- Closes the gear room of a slim servo and hangs the servo in its tray. Datum: X from mid-length toward the output, Z from the servo's base.
- The body below ends at z 17.4, 30 x 10.8 mm, with 0.6 mm high lips set 0.5 mm in. Four 1.4 mm tapping screws rise from it at x ±13.3, y ±3.7, to z 22.5.
- Output bearing 6.35 x 9.525 x 3.175 at x 7.9, underside z 23.75, 154 N radial. A 5.96 mm spline passes through; the horn's hub turns at z 29.3.
- Output wheel below it: 9.3 mm across, z 20.7 to 23.6.
- Gear pins end here: 1.38 mm at x 1.75, top z 26.6, 72 N; 0.98 mm at x -3.35, top z 23. Their gears end at z 23.5 and 20.7 and need 0.15 mm of end play.
- Mounting face at z 18.5, bay 11.3 mm wide; rubber grommets in 4.6 mm holes, 36.8 mm apart.
- A 5.5 x 9.3 mm label goes on the roof.
- Damp air; 30,000 a year.

The bearing sets the shape. Its 9.505 mm press seat leaves only 0.6 mm of wall each side, so the bore runs on down the walls, clears the output wheel by about 0.1 mm and leads the bearing in. The seat's floor is relieved to 7.4 mm and touches the outer ring only.

That floor lies at z 26.98. The roof next to it is 27 mm high, so it steps up to 27.7 here, with an 8 mm boss round the shaft.

Posts under the roof take the pins line to line and limit the gears' end play. The larger pin's hole stops 0.3 mm below the roof, and a pip outside thickens the skin there. Its load gives 72 / (1.38 x 2.65) = 20 MPa on the post.

Both lugs are 1.8 mm thick with 0.6 mm root fillets; slots let the grommets in from the ends. PBT-GF30 is moulded because it holds its size in damp air and needs no later boring.

The part in build123d (millimetres):

```python
"""Top case."""

from collections import namedtuple
from math import radians, tan
from build123d import *

LENGTH, WIDTH, HEIGHT = 30, 10.8, 29
CORNER, EDGE, FINE_EDGE = 1, 0.3, 0.15
WALL, THIN_WALL, END_WALL, DRAFT = 1, 0.8, 1.5, 0.5  # thin beside the gears, thick behind the lugs
TOP_SEAM = 17.4
SEAM_BREAK = 0.08
LIP_IN, LIP_HIGH = 0.5, 0.6  # lips of the body below, between the screw posts
CLOSE_PLAY = 0.03
LEAD_IN, LEAD_ANGLE = 0.3, 30
LEAD_WIDE = LEAD_IN * tan(radians(LEAD_ANGLE))
SCREW_X, SCREW_Y = 13.3, 3.7
SCREW_PILOT = 1.15
POST_R = 1.65
PILOT_DEEP = 6
SCREWS = [(x, y) for x in (-SCREW_X, SCREW_X) for y in (-SCREW_Y, SCREW_Y)]
LUG_SPAN, LUG_WIDE, LUG_Z, LUG_THICK, LUG_CORNER, LUG_ROOT = 42.4, 10.4, 18.5, 1.8, 0.9, 0.6
LUG_PITCH, LUG_HOLE, LUG_SLOT = 36.8, 4.6, 2.4  # takes the usual rubber servo grommet
SHOULDER, SHOULDER_X = 25, -13.9
ROOF, ROOF_X, ROOF_BLEND = 27, -12.2, 0.7
STEP_X, RAISED, RAISED_END, RAISED_DROP = 2.3, 27.7, 13.1, 2.4
FRAME_X, FRAME_LONG, FRAME_TOP = -7.05, 6.6, 27.5
LABEL_LONG = 5.5
LABEL_WIDE = 9.3
LABEL_SUNK = 0.2
LABEL_PLAY = 0.15
PIP_A, PIP_B, PIP_HIGH = 2, 2.2, 0.3
BOSS_D, SHAFT_HOLE = 8, 6.3
CEILING, PIN_POST_D, ROOF_RIB_Z, ROOF_RIB_X = 26.1, 3, 19, -8.6
DECK_UNDER = 14
Stage = namedtuple("Stage", "module pinion wheel z face backlash")
STAGES = [
    Stage(0.2, 9, 37, 15.4, 0.8, 0.04),
    Stage(0.2, 10, 41, 16.4, 0.9, 0.04),
    Stage(0.2, 12, 39, 17.5, 1.1, 0.04),
    Stage(0.3, 8, 26, 18.8, 1.7, 0.03),
    Stage(0.3, 11, 30, 20.7, 2.9, 0.02),
]  # 486 : 1
CENTRES = [s.module * (s.pinion + s.wheel) / 2 for s in STAGES]
OUTPUT_X = 7.9
PIN_A_X = OUTPUT_X - CENTRES[4]
PIN_B_X = PIN_A_X - CENTRES[3]
PIN_A_D = 1.4
PIN_B_D = 1
PIN_PLAY = 0.02
STACK_PLAY, END_PLAY = 0.15, 0.05  # along the axis: each stack of gears between the two case halves; the output shaft
PINION_SHORT = 0.1  # the last pinion ends below its wheel's top, and so floats clear of the upper bearing
Stack = namedtuple("Stack", "bottom top bore")
GEARS = {1: Stack(STAGES[0].z, STAGES[2].z, PIN_B_D), 2: Stack(STAGES[1].z, STAGES[3].z, PIN_A_D),
         3: Stack(STAGES[2].z, STAGES[4].z, PIN_B_D), 4: Stack(STAGES[3].z, STAGES[4].z + STAGES[4].face - PINION_SHORT, PIN_A_D)}
Pin = namedtuple("Pin", "x d z long boss post")
PIN_A = Pin(PIN_A_X, PIN_A_D - PIN_PLAY, 13.6, 13, GEARS[2].bottom, GEARS[4].top + STACK_PLAY)
PIN_B = Pin(PIN_B_X, PIN_B_D - PIN_PLAY, DECK_UNDER, 9, GEARS[1].bottom, GEARS[3].top + STACK_PLAY)
PINS, PIN_ROOM = (PIN_A, PIN_B), 0.1
UPPER_BEARING, UPPER_BEARING_Z = (6.35, 9.525, 3.175), 23.75  # R168ZZ passes the spline; static rating 170 N, against 110 to 150 N at stall
UPPER_SEAT_Z = UPPER_BEARING_Z + UPPER_BEARING[2] + END_PLAY
SEAT_PRESS, SEAT_MOUTH, RELIEF_D, RELIEF_DEEP = 0.02, 23.85, 7.4, 0.2
BASE = (Align.CENTER, Align.CENTER, Align.MIN)


def level(z):
    return Plane.XY.offset(z)


def lean(height):
    """What a drafted wall moves in over that height."""
    return height * tan(radians(DRAFT))


def outline(inset=0):
    """The case's plan, so far inside its widest line."""
    with BuildSketch() as plan:
        RectangleRounded(LENGTH - 2 * inset, WIDTH - 2 * inset, max(CORNER - inset, 0.3))
    return plan.sketch


def corner_posts(radius):
    """Plan of the four screw posts, each run into its corner."""
    reach = 1.5
    with BuildSketch() as plan:
        with GridLocations(2 * (SCREW_X + reach), 2 * (SCREW_Y + reach), 2, 2):
            RectangleRounded(2 * (radius + reach), 2 * (radius + reach), radius)
    return plan.sketch


def rebate_outline(inset):
    """Plan of the rebate that takes the lips of the body below."""
    with BuildSketch() as plan:
        add(outline(inset + LIP_IN - CLOSE_PLAY))
        add(corner_posts(POST_R), mode=Mode.SUBTRACT)
    return plan.sketch


def seat(d, deep, flare=LEAD_WIDE):
    """A round hole from z = 0 upward, with a lead-in at its mouth."""
    with BuildPart() as hole:
        Cylinder(d / 2, deep, align=BASE)
        Cone(d / 2 + flare, d / 2, LEAD_IN, align=BASE)
    return hole.part


def top_case_room():
    """The gear room under the roof, between the screw posts."""
    bearing = (UPPER_BEARING[1] - SEAT_PRESS) / 2
    with BuildPart() as room:
        with BuildSketch(level(TOP_SEAM)):
            Rectangle(LENGTH - 2 * END_WALL, WIDTH - 2 * THIN_WALL)
        extrude(amount=CEILING - TOP_SEAM, taper=DRAFT)
        with BuildSketch(Plane.XZ):
            Polygon((-LENGTH / 2, TOP_SEAM), (-LENGTH / 2, SHOULDER - 2.4 * WALL), (ROOF_X + WALL, CEILING), (LENGTH / 2, CEILING), (LENGTH / 2, TOP_SEAM), align=None)
        extrude(amount=WIDTH, both=True, mode=Mode.INTERSECT)
        fillet(room.edges().filter_by(lambda e: e.center().Z > TOP_SEAM + 1), EDGE)
        extrude(level(TOP_SEAM) * corner_posts(POST_R), ROOF - TOP_SEAM, taper=-DRAFT, mode=Mode.SUBTRACT)
        # Crossed ribs over the motor
        with BuildSketch(level(ROOF_RIB_Z)):
            with Locations((ROOF_RIB_X, 0)):
                Rectangle(THIN_WALL, WIDTH)
                Rectangle(LENGTH / 2, THIN_WALL, align=(Align.MAX, Align.CENTER))
        extrude(amount=ROOF - ROOF_RIB_Z, taper=-DRAFT, mode=Mode.SUBTRACT)
        # A post for each pin. Ribs tie pin B's to the side walls; pin A's is part of the ring round the bearing
        rib_z = PIN_B.post + 0.2
        with BuildSketch(level(rib_z)):
            with Locations((PIN_B_X, 0)):
                Rectangle(THIN_WALL, WIDTH)
                Rectangle(PIN_B_X - ROOF_RIB_X, THIN_WALL, align=(Align.MAX, Align.CENTER))
        extrude(amount=ROOF - rib_z, taper=-DRAFT, mode=Mode.SUBTRACT)
        for pin in PINS:
            with Locations((pin.x, 0, pin.post)):
                Cone(PIN_POST_D / 2, PIN_POST_D / 2 + 2 * lean(ROOF - pin.post), ROOF - pin.post, align=BASE, mode=Mode.SUBTRACT)
        with BuildSketch(level(SEAT_MOUTH)):
            with Locations((OUTPUT_X, 0)):
                Circle(bearing + WALL)
                Rectangle(LENGTH / 2, 2 * WIDTH, align=(Align.MIN, Align.CENTER))
        extrude(amount=ROOF - SEAT_MOUTH, taper=-DRAFT, mode=Mode.SUBTRACT)
        # The seat's bore runs on down the side walls, which keep 0.6 there: it clears the output wheel, and leads the bearing in
        with Locations((OUTPUT_X, 0, TOP_SEAM)):
            Cone(bearing + lean(SEAT_MOUTH - TOP_SEAM), bearing, SEAT_MOUTH - TOP_SEAM, align=BASE)
    return room.part


def lugs():
    """Both slotted lugs as one bar through the case, with a fillet at each root and rounded upper edges."""
    with BuildPart() as bar:
        with BuildSketch(level(LUG_Z)):
            RectangleRounded(LUG_SPAN, LUG_WIDE, LUG_CORNER)
            with GridLocations(LUG_PITCH, 0, 2, 1):
                Circle(LUG_HOLE / 2, mode=Mode.SUBTRACT)
            with GridLocations(LUG_SPAN, 0, 2, 1):
                Rectangle(LUG_SPAN - LUG_PITCH, LUG_SLOT, mode=Mode.SUBTRACT)
        extrude(amount=LUG_THICK)
        fillet(bar.edges().group_by(Axis.Z)[-1], FINE_EDGE)
        with BuildSketch(Plane.XZ):
            with Locations((0, LUG_Z + LUG_THICK)):
                Rectangle(LENGTH - 0.1 + 2 * LUG_ROOT, LUG_ROOT, align=(Align.CENTER, Align.MIN))
                with Locations((0, LUG_ROOT)), GridLocations(LENGTH - 0.1 + 2 * LUG_ROOT, 0, 2, 1):
                    Circle(LUG_ROOT, mode=Mode.SUBTRACT)
        extrude(amount=LUG_WIDE / 2 - FINE_EDGE, both=True)
    return bar.part


room, bar = top_case_room(), lugs()
with BuildPart() as case:
    # Shell: shoulder and slope over the motor, low roof, raised roof over the output, all blended
    extrude(level(LUG_Z) * outline(), HEIGHT - LUG_Z, taper=DRAFT)
    with BuildSketch(Plane.XZ) as side:
        Polygon((-LENGTH / 2, LUG_Z), (-LENGTH / 2, SHOULDER), (SHOULDER_X, SHOULDER), (ROOF_X, ROOF), (STEP_X, ROOF), (STEP_X + RAISED - ROOF, RAISED),
                (RAISED_END, RAISED), (LENGTH / 2, RAISED - RAISED_DROP), (LENGTH / 2, LUG_Z), align=None)
        fillet(side.vertices().filter_by(lambda v: abs(v.X) < LENGTH / 2), ROOF_BLEND)
    extrude(amount=WIDTH, both=True, mode=Mode.INTERSECT)
    roof = case.faces().filter_by(lambda f: f.normal_at().Z > 0.3)
    walls = case.faces().filter_by(lambda f: abs(f.normal_at().Z) < 0.1)
    fillet([e for e in roof.edges() if any(e.is_same(w) for w in walls.edges())], EDGE)
    extrude(level(LUG_Z) * outline(), TOP_SEAM - LUG_Z)
    chamfer(case.edges().group_by(Axis.Z)[0], SEAM_BREAK)
    # Label frame, pips over the gear pins, boss round the shaft
    with BuildSketch(level(ROOF - EDGE)):
        with Locations((FRAME_X, 0)):
            RectangleRounded(FRAME_LONG, WIDTH - 0.2, EDGE)
    extrude(amount=FRAME_TOP - ROOF + EDGE)
    fillet(case.faces().filter_by_position(Axis.Z, FRAME_TOP - 0.01, FRAME_TOP + 0.01).filter_by(Plane.XY).edges(), FINE_EDGE)
    with BuildSketch(level(FRAME_TOP)):
        with Locations((FRAME_X, 0)):
            RectangleRounded(LABEL_LONG + 2 * LABEL_PLAY, LABEL_WIDE + 2 * LABEL_PLAY, 0.2)
    recess = extrude(amount=-LABEL_SUNK, mode=Mode.PRIVATE)
    for x, d in ((PIN_A_X, PIP_A), (PIN_B_X, PIP_B)):
        with Locations((x, 0, ROOF)):
            Cone(d / 2, d / 2 - 0.1, PIP_HIGH - 0.02, align=BASE)
    add(recess, mode=Mode.SUBTRACT)
    with Locations((OUTPUT_X, 0, RAISED)):
        Cone(BOSS_D / 2, BOSS_D / 2 - 0.05, HEIGHT - RAISED, align=BASE)
    fillet(case.edges().group_by(Axis.Z)[-1], EDGE)
    add(bar)
    # Gear room, rebate for the lips and screw pilots
    add(room, mode=Mode.SUBTRACT)
    extrude(level(TOP_SEAM) * rebate_outline(0), LIP_HIGH + END_PLAY, mode=Mode.SUBTRACT)
    with Locations(*[(x, y, TOP_SEAM) for x, y in SCREWS]):
        add(seat(SCREW_PILOT, PILOT_DEEP), mode=Mode.SUBTRACT)
    # Bearing seat, whose floor touches the outer ring only; its lead-in spares the side walls and runs on down past the posts
    bore = UPPER_BEARING[1] - SEAT_PRESS
    with Locations((OUTPUT_X, 0, SEAT_MOUTH)):
        Cylinder(bore / 2, UPPER_SEAT_Z - SEAT_MOUTH, align=BASE, mode=Mode.SUBTRACT)
        Cylinder(RELIEF_D / 2, UPPER_SEAT_Z + RELIEF_DEEP - SEAT_MOUTH, align=BASE, mode=Mode.SUBTRACT)
        Cylinder(SHAFT_HOLE / 2, HEIGHT - SEAT_MOUTH, align=BASE, mode=Mode.SUBTRACT)
    with BuildSketch(level(SEAT_MOUTH)) as mouth:
        with Locations((OUTPUT_X, 0)):
            Circle(bore / 2 + LEAD_WIDE)
            Rectangle(LENGTH, WIDTH - 2 * WALL, mode=Mode.INTERSECT)
    extrude(amount=LEAD_IN + 0.1, taper=LEAD_ANGLE, mode=Mode.SUBTRACT)
    extrude(mouth.sketch, TOP_SEAM - SEAT_MOUTH, taper=-DRAFT, mode=Mode.SUBTRACT)
    # The pins are a push fit here, line to line, and are found by wide lead-ins
    for pin in PINS:
        with Locations((pin.x, 0, pin.post)):
            add(seat(pin.d, pin.z + pin.long + PIN_ROOM - pin.post, LEAD_IN), mode=Mode.SUBTRACT)

result = case.part
```
